One spare slot in the left wall of a microscope's illuminator stays unused and has to be closed for good, against dust and escaping light. The slot is 8.2 mm wide and 35.2 high, with corner radii of 3.1 mm, and goes through a cast wall 6 mm thick. The wall's outer face leans in by 1.5° toward the top. Inside, nothing may stand more than 2 mm proud of the wall, where other parts are fitted. Outside, up to 3 mm is allowed, and the result should look intended beside the dark grips of two filter slides. The lamp is not close, so heat is no concern, and no force acts on it except a wiping cloth. 150 a year.

The plug follows the slot with 0.25 mm of play all round: 7.7 x 34.7 mm with 2.85 mm corners. That gap is filled by black epoxy cement, which also seals out dust and light, so it needs no screws or snaps.

The play is that large because the plug is a print. PA12 can come out 0.3 mm over size, and paint adds about 0.1 mm to the width, so the 7.7 mm plug can reach 8.1 mm, and still enters the 8.2 mm slot. With 0.1 mm of play, an 8 mm plug could reach 8.4 mm and not go in.

It is 7 mm deep: it fills the wall to within 1 mm of its inner face and stands 0.9 to 1.8 mm proud outside. A proud face hides the wall's slope, which would show as an uneven step on a flush one.

From the inside it is hollowed 4 mm deep, 4 wide and 30 high. That leaves 3 mm at the front and 1.85 to 2.35 mm round the sides, so the walls are even and the print uses less powder.

PA12, printed and painted dark, matches the grips beside it.

The model, in build123d:

```python
"""Slot blank."""

import math
from functools import cache
from build123d import *

CUT = Mode.SUBTRACT
UP = (0, 0, 1)
FRONT = (1, 0, 0)
RIGHT = (0, 1, 0)


def sin(angle):
    return math.sin(math.radians(angle))


def tan(angle):
    return math.tan(math.radians(angle))


SLIDER_THICK = 8
SLIDER_HIGH = 35


def outline(corners):
    """A face from corners (u, v) or (u, v, radius)."""
    points, legs = [Vector(*c[:2]) for c in corners], []
    for k, (corner, point) in enumerate(zip(corners, points)):
        back, on = (points[k - 1] - point).normalized(), (points[(k + 1) % len(points)] - point).normalized()
        radius, half = sum(corner[2:]), back.get_angle(on) / 2
        run = radius / tan(half)
        legs.append((point + back * run, point + (back + on).normalized() * (radius / sin(half) - radius) if radius else None, point + on * run))
    edges = []
    for (start, middle, end), (following, _, _) in zip(legs, legs[1:] + legs[:1]):
        if middle:
            edges.append(Edge.make_three_point_arc(start, middle, end))
        if (following - end).length > 1e-6:
            edges.append(Edge.make_line(end, following))
    return Face(Wire(edges))


def box(u0, u1, v0, v1, radius=0):
    return [(u0, v0, radius), (u1, v0, radius), (u1, v1, radius), (u0, v1, radius)]


def sketch_plane(axis, at):
    """Along x an outline is (y, z), along y it is (x, z), along z it is (x, y)."""
    return {"x": Plane.YZ.offset(at), "y": Plane.XZ.offset(-at), "z": Plane.XY.offset(at)}[axis]


def prism(corners, axis, start, end, mode=Mode.ADD):
    face = outline(corners) if isinstance(corners, list) else corners
    extrude(sketch_plane(axis, start).location * face, end - start, dir={"x": FRONT, "y": RIGHT, "z": UP}[axis], mode=mode)


def slider_slot(place, grow):
    x, _, z = place.position
    return box(x - SLIDER_THICK / 2 - grow, x + SLIDER_THICK / 2 + grow, z - SLIDER_HIGH / 2 - grow, z + SLIDER_HIGH / 2 + grow, 3 + grow)


@cache
def make_slot_blank():  # cemented into its slot, with 0.25 of play for the spread of print and paint
    with BuildPart() as piece:
        prism(slider_slot(Pos(), -0.15), "y", -2, 5)
        prism(box(-2, 2, -15, 15, 1.5), "y", 1, 5, CUT)
    return piece.part


result = make_slot_blank()
```
